At each end of a washed-down conveyor drum, two seals turn round a standing 29.97 mm shaft at up to 190 rpm, and this part gives them their running track, 35 mm in diameter. Taking the drum's end face as zero and inward as positive, a PTFE lip rubs from -3 to -2.3 mm, a rubber oil seal sits from 7.5 to 14.5, the main bearing's inner ring starts at 20, and the frame bracket stands at -6.5; one of the two is mounted 0.6 mm further out. Water and foam reach the outer end, oil the inner one, and 3,000 are needed a year.

A PTFE lip with grit under it soon grooves soft stainless, so the track is a separate hard ring and the shaft can stay soft. 420 hardens to 52 HRC and still resists the wash.

It runs from -4 to 20 mm, 24 mm long. That covers both seals, puts the inner end against the bearing ring and leaves 2.5 mm to the bracket. The one mounted further out stops 0.6 mm short of the ring and 1.9 mm from the bracket. The lip's track starts only 0.2 mm inside the full diameter, so the end can't be shorter.

The bore is 29.94 mm, a 0.03 mm shrink fit; roughly 100 K of warming takes that up. Hoop stress stays below 200,000 x 0.03 / 30 = 200 MPa. At the outer end a taper of 0.3 mm over 0.8 mm opens the PTFE lip, whose free bore is 34.5 mm, as it is pushed on. It is too small for the rubber oil seal: that lip is about 1 mm tighter than the track when free, and would catch on the 34.4 mm end. The oil seal must go on over a smooth, greased mounting cone that rises from 32 to 35 mm and is held against the sleeve. The bore's inner edge has a 0.5 mm chamfer. Turn, harden, then grind, so the track is true after heat treatment.

The model, in FreeCAD:

```python
"""Seal sleeve."""

import FreeCAD as App
import Part
from FreeCAD import Vector

TRACK_D = 35
TRACK_OUT = 4
HOUSING_IN = 36
MAIN_BEARING = (30, 62, 16)
SHAFT_D = 30
F6 = 0.03
TIGHT = 0.03


def section(points):
    """Half section of a round piece, from corners (diameter, z)."""
    corners = [Vector(d / 2, 0, z) for d, z in points]
    return Part.Face(Part.makePolygon(corners + corners[:1]))


MAIN_AT = HOUSING_IN - MAIN_BEARING[2]
SHAFT_SEAT = SHAFT_D - F6
TRACK_BORE = SHAFT_SEAT - TIGHT
SEAL_SLEEVE = [
    (TRACK_BORE, -TRACK_OUT),
    (TRACK_D - 0.6, -TRACK_OUT),
    (TRACK_D, 0.8 - TRACK_OUT),
    (TRACK_D, MAIN_AT - 0.3),
    (TRACK_D - 2 * 0.3, MAIN_AT),
    (TRACK_BORE + 2 * 0.5, MAIN_AT),
    (TRACK_BORE, MAIN_AT - 0.5),
]

sleeve = section(SEAL_SLEEVE).revolve(Vector(0, 0, 0), Vector(0, 0, 1), 360)

result = sleeve
Part.show(result)
```
